One pump both cleans and drives our pool robot. Its impeller must move 1.6 L/s at 3,000 rpm, turning anticlockwise seen from above, on a motor rated at 0.055 N m.

Heights are from the pool floor, on the vertical shaft's axis. Water rises through a round eye of 16 mm radius in a flat plate whose top is at 155.5 mm, and leaves sideways. Three posts stand round the impeller, their inner sides 21 mm from the axis. A fixed boss of 4.2 mm radius comes down from above to 165.6 mm, and a ring round it, out to 21.1 mm radius, to 168.6 mm.

The shaft carries a sintered stainless boss, 5.6 mm in diameter, from 155.5 to 161 mm, with a hexagon 9 mm across flats and 1.7 mm high round its middle. A nut, 5 mm across flats, sits on top, and the shaft ends at 164.6 mm. The water is filtered to 0.2 mm. 30,000 a year.

The posts limit the radius to 21 mm; I take 20.3 mm. Six blades curve back from 26° at 11.5 mm radius to 29° at 19.3 mm. They are 8.5 mm high and on average 1.4 mm thick, so at 29° each takes 3 mm of the circumference. The outlet is about (2π × 19.3 − 6 × 3) × 8.5 = 880 mm², and 1.6 L/s leaves outward at some 1.8 m/s. I estimate 0.05 N m, close under the motor's rating, so this needs a pump test.

The blades hang from a 2 mm disc and are open below, with 1 mm over the plate. Filtered grit passes that gap, and the part draws straight from the mould. A rounded nose turns the flow outward.

The disc is dished in the middle, which makes room for the nut and the shaft's end below the fixed boss.

PP with 30 % glass takes up hardly any water and keeps the blades stiff. It is moulded round the steel boss, whose hexagon carries the torque.

The part in CadQuery (millimetres):

```python
"""Impeller. At 3000 rpm it must move 1.6 L/s; the estimated torque is 0.05 N m."""

from math import acos, cos, degrees, radians, sin, sqrt
import cadquery as cq

DRAFT = 1
COLLAR_TOP = 155.5
IMPELLER_R, IMPELLER_BLADES = 20.3, 6
IMPELLER_Z, IMPELLER_NUT_Z, IMPELLER_TOP = 155.5, 161, 167
IMPELLER_INLET, IMPELLER_OUTLET, IMPELLER_GAP = (11.5, 26), (19.3, 29), 1  # radius and angle to the tangent of the impeller's blades; their gap to the plate round the eye
BOSS_D, BOSS_FLATS, BOSS_FLANGE = 5.6, 9, 1.7  # the impeller's steel boss, with a hexagon round its middle


def polar(radius, angle):
    return radius * cos(radians(angle)), radius * sin(radians(angle))


def blade_arc():
    """The centre line of an impeller's blade: the one arc that has its inlet and outlet angles. It leans back from a turn to the left.

    Gives the x of the arc's centre, its radius, and its first and last angle about that centre.
    """
    (inner, first), (outer, last) = IMPELLER_INLET, IMPELLER_OUTLET
    bend = (outer**2 - inner**2) / (2 * (outer * cos(radians(last)) - inner * cos(radians(first))))
    centre = sqrt(inner**2 + bend**2 - 2 * inner * bend * cos(radians(first)))
    start, end = (180 - degrees(acos((bend**2 + centre**2 - r**2) / (2 * bend * centre))) for r in (inner, outer))
    return centre, bend, start, end


def blade_outline(z, width):
    """A slot of that width along the blade's centre line."""
    centre, bend, start, end = blade_arc()
    half, middle = width / 2, (start + end) / 2

    def at(offset, angle, along=0):
        x, y = polar(bend + offset, angle)
        dx, dy = polar(along, angle + 90)
        return centre + x + dx, y + dy

    return (
        cq.Workplane("XY", origin=(0, 0, z))
        .moveTo(*at(half, start))
        .threePointArc(at(half, middle), at(half, end))
        .threePointArc(at(0, end, -half), at(-half, end))
        .threePointArc(at(-half, middle), at(-half, start))
        .threePointArc(at(0, start, half), at(half, start))
        .close()
    )


BOSS_FLANGE_Z = (IMPELLER_Z + IMPELLER_NUT_Z - BOSS_FLANGE) / 2


def boss_blank():
    flange = (
        cq.Workplane("XY", origin=(0, 0, BOSS_FLANGE_Z))
        .polygon(6, BOSS_FLATS / cos(radians(30)))
        .extrude(BOSS_FLANGE)
        .edges("|Z")
        .fillet(1)
    )
    post = cq.Workplane("XY", origin=(0, 0, IMPELLER_Z)).circle(BOSS_D / 2).extrude(IMPELLER_NUT_Z - IMPELLER_Z)
    return post.union(flange)


nose, seat, under = IMPELLER_Z + 0.3, IMPELLER_NUT_Z - 0.3, IMPELLER_TOP - 2
impeller = (
    cq.Workplane("XZ")
    .polyline([(0, nose), (6.3, nose), (6.9, seat - 1), (12.2, under), (IMPELLER_R, under), (IMPELLER_R - 0.04, IMPELLER_TOP), (11.4, IMPELLER_TOP), (5.1, seat), (0, seat)])
    .close()
    .revolve(360, (0, 0, 0), (0, 1, 0))
    .faces("<Z")
    .edges()
    .fillet(2)
)

# backward-curved blades
blade = blade_outline(under + 0.5, 1.6).extrude(COLLAR_TOP + IMPELLER_GAP - under - 0.5, taper=DRAFT)
for k in range(IMPELLER_BLADES):
    impeller = impeller.union(blade.rotate((0, 0, 0), (0, 0, 1), 360 * k / IMPELLER_BLADES))

result = impeller.cut(boss_blank())
```
